Circuit boards lie under a hatch in a robot's horizontal base plate, and scraps of label fall from totes above. The hatch needs a removable cover. Datum: the hatch's centre, on the plate's top face; x to the right, y to the rear.

- Hatch: 160 mm in x by 80 mm in y.
- The plate has M4 threads at x = ±87, y = 0.
- A braided lead rises at (−42, −31) and bends forward to a tie at (−66, −44).
- A thin sleeved lead rises at (−58, 29) and runs rearward on the plate.
- Both leads stay connected when the cover goes on.
- A ball screw turns overhead; its underside is 28 mm above the plate.
- No load but its own weight. 1,500 a year.

With nothing to carry, a flat sheet is enough: 1.5 mm 5052 aluminium, laser-cut and anodised black. Lid and low screw heads stay far below the ball screw.

It measures 186 × 92 mm, so it overlaps the hatch by 13 mm at the ends, where the two M4 screws go, and by 6 mm along the long sides.

The leads stay plugged in, so they need open notches rather than holes. The front notch is 44 mm wide, because the braided lead moves sideways as it bends toward its tie. The rear one is 10 mm wide, for one thin lead. Both run 22 mm in from the edge, which opens 16 mm of the hatch at each lead. Scraps could still enter there; I accept these small gaps so that the lid comes off without unplugging anything.

The part in CadQuery (millimetres):

```python
"""Hatch lid. Keeps falling scraps off the boards under the hatch; two leads come up through its notches."""

import cadquery as cq

CLEAR = {3: 3.4, 4: 4.5, 5: 5.5, 6: 6.6, 8: 8.5}
LID_SIZE, LID_T, LID_HOLES, LID_NOTCHES = (186, 92), 1.5, 174, [(-54, -1, 44), (-58, 1, 10)]  # x, end, width

lid = (
    cq.Workplane("XY")
    .rect(*LID_SIZE)
    .extrude(LID_T)
    .edges("|Z")
    .fillet(6)
    .faces(">Z")
    .workplane(origin=(0, 0, 0))
    .rarray(LID_HOLES, 1, 2, 1)
    .hole(CLEAR[4])
)
for x, end, width in LID_NOTCHES:
    notch = (
        cq.Workplane("XY", origin=(x, end * LID_SIZE[1] / 2, 0))
        .rect(width, 44)
        .extrude(LID_T)
        .edges("|Z")
        .fillet(4)
    )
    lid = lid.cut(notch)

result = lid
```
